- Keeps fingers and paper clips off the controller at the back of a desktop plotter.
- Datum: x from the writing frame's left border, seen from the front; z from the table.
- The circuit board stands upright at x -49 to 0, z 10 to 75. The cover's inner face lies 12 mm from the board's face; the tallest part takes 11.1. The board is 2 mm thick and stands 6 mm off the steel plate that carries it; the drivers' pins take 4.
- Motor plugs stand out 2 mm beyond the board's edge at x = 0. Their wires enter a slot at x 5 to 16, z 21.5 to 46.5.
- Posts for M3 screws at (-42, 17), (8.5, 17) and (8.5, 71).
- USB and power plug in from above.
- A stop button at the board's left edge, about z = 56, must be reachable by finger.
- 12 V at most; room air. 1,500 a year.

With 12 V behind it, the cover only has to be a shield, so I made it a plate on three posts, with its top folded over as a lid. I laser-cut it flat from 3 mm cast acrylic, which needs no finishing and insulates if a part touches it, and fold it hot along a line, to an inside radius of 3.5 mm.

The lid is there for the paper clips: with an open top, one dropped from above falls through the 12 mm gap between cover and board, or through the 6 mm gap between the board and its steel plate, onto the drivers' pins. The lid spans the 20 mm from the cover's inner face to the steel plate and runs 2 mm on over the plate's top edge, which lies at z = 78.5, 0.5 mm below the lid. Air that rises past the drivers leaves through eleven round holes, 5 mm wide, and through the open sides.

The plugs pass through two openings in the lid, 13 mm wide for USB and 11 mm for power. Both run on through the fold, so that a plug has the full 12 mm in front of the board. The brief doesn't say where along x the sockets sit, so I ask the controller's designer for a type B USB socket, 12 mm wide, centred at x = -32, and a power socket centred at x = -14, for a plug 10 to 10.5 mm thick. The USB socket must stand out 3.5 mm above the board's upper edge, to 0.5 mm below the lid: flush with the edge, it would leave 4 mm there, and with no USB plug in, a clip could slide over it onto the board. The USB socket and the power plug then leave at most 0.5 mm a side, half the thickness of a clip's wire.

Seen from behind, the cover is 69 x 72.5 mm; with its lid it is 25 mm deep. It overlaps the board by 3 mm on the left and runs on to x = 17 on the right, so the motor plugs and the wire slot are covered too.

At the stop button a round-ended notch, 24 mm high and 17 mm deep, is cut into the left edge. A fingertip can find it without looking and get through: an adult's is 16 to 20 mm wide, and in a notch 14 mm high it jams before it reaches the button behind the sheet. The notch leaves 7.5 mm of flat sheet between it and the fold.

The corners have a 2 mm radius, and the three holes are 3.4 mm for M3. The corner above the notch has no post and stays unsupported, which is acceptable for a part that carries no load.

The model, in build123d:

```python
"""Cover, drawn as seen from the front: x is the brief's x, y is its height z. The face at z = 3 looks to the board; the lid reaches on to z = 25."""

from build123d import *

M3_CLEAR = 3.4
BOARD_X, BOARD_HOLES_X = -23, 38
BOARD_HOLE_ZS = (17, 71)
BOARD_Z = 42.5
BOARD_SCREWS = [(BOARD_X + i * BOARD_HOLES_X / 2, z) for i in (-1, 1) for z in BOARD_HOLE_ZS]
COVER_X0, COVER_X1, COVER_H, COVER_T, COVER_R, COVER_POST_X = -52, 17, 66, 3, 2, 8.5
COVER_NOTCH_Z, COVER_NOTCH_W, COVER_NOTCH_DEEP = 56, 24, 17
COVER_SCREWS = [(COVER_POST_X, z) for z in BOARD_HOLE_ZS] + BOARD_SCREWS[:1]

# Lid, folded from the same sheet
COVER_TOP = BOARD_Z + COVER_H / 2  # the fold starts here
LID_LOW, LID_END = 79, 25  # its underside clears the steel plate's top edge by 0.5, and it ends 2 beyond the plate's face
FOLD_R = LID_LOW - COVER_TOP
BOARD_TOP, BOARD_FACE = 75, 15  # the board's upper edge in y, its face in z
PLUG_OPENINGS = [(-32, 13), (-14, 11)]  # x and width, for USB and power
AIR_D, AIR_X0, AIR_PITCH = 5, -45.5, 8  # too small for a paper clip
AIR_HOLES = [(AIR_X0 + k * AIR_PITCH, 20) for k in range(8)] + [(AIR_X0 + k * AIR_PITCH, 11) for k in (0, 6, 7)]  # x and z: behind the board, then before it


def span(x0, x1, y0, y1):
    """A rectangle between two pairs of edges."""
    with BuildSketch() as s:
        with Locations((x0, y0)):
            Rectangle(x1 - x0, y1 - y0, align=Align.MIN)
    return s.sketch


def cover_outline():
    with BuildSketch() as s:
        add(span(COVER_X0, COVER_X1, BOARD_Z - COVER_H / 2, BOARD_Z + COVER_H / 2))
        fillet(s.vertices().group_by(Axis.Y)[0], COVER_R)  # the upper edge runs on into the fold
        with Locations((COVER_X0, COVER_NOTCH_Z)):  # notch at the stop button
            SlotOverall(2 * COVER_NOTCH_DEEP, COVER_NOTCH_W, mode=Mode.SUBTRACT)
        with Locations(*COVER_SCREWS):
            Circle(M3_CLEAR / 2, mode=Mode.SUBTRACT)
    return s.sketch


with BuildPart() as p:
    extrude(cover_outline(), COVER_T)
    with BuildSketch(Plane.YZ.offset(COVER_X0)) as lid:  # fold and lid, overlapping the plate by 1
        Polygon((COVER_TOP - 1, 0), (LID_LOW + COVER_T, 0), (LID_LOW + COVER_T, LID_END),
                (LID_LOW, LID_END), (LID_LOW, COVER_T), (COVER_TOP - 1, COVER_T), align=None)
        fillet(lid.vertices().sort_by_distance((LID_LOW + COVER_T, 0, 0))[0], FOLD_R + COVER_T)
        fillet(lid.vertices().sort_by_distance((LID_LOW, COVER_T, 0))[0], FOLD_R)
    extrude(amount=COVER_X1 - COVER_X0)
    with BuildSketch():  # plug openings, from the board's face out through the fold
        for x, w in PLUG_OPENINGS:
            with Locations((x, BOARD_TOP - COVER_R)):
                RectangleRounded(w, 2 * w, COVER_R, align=(Align.CENTER, Align.MIN))
    extrude(amount=BOARD_FACE, both=True, mode=Mode.SUBTRACT)
    fillet([e for e in p.edges().filter_by(Axis.Y) if e.center().Z > COVER_T + 0.01], COVER_R)  # corners of the lid and its openings
    with BuildSketch(Plane.XZ.offset(-LID_LOW)), Locations(*AIR_HOLES):
        Circle(AIR_D / 2)
    extrude(amount=-COVER_T, mode=Mode.SUBTRACT)

result = p.part
```
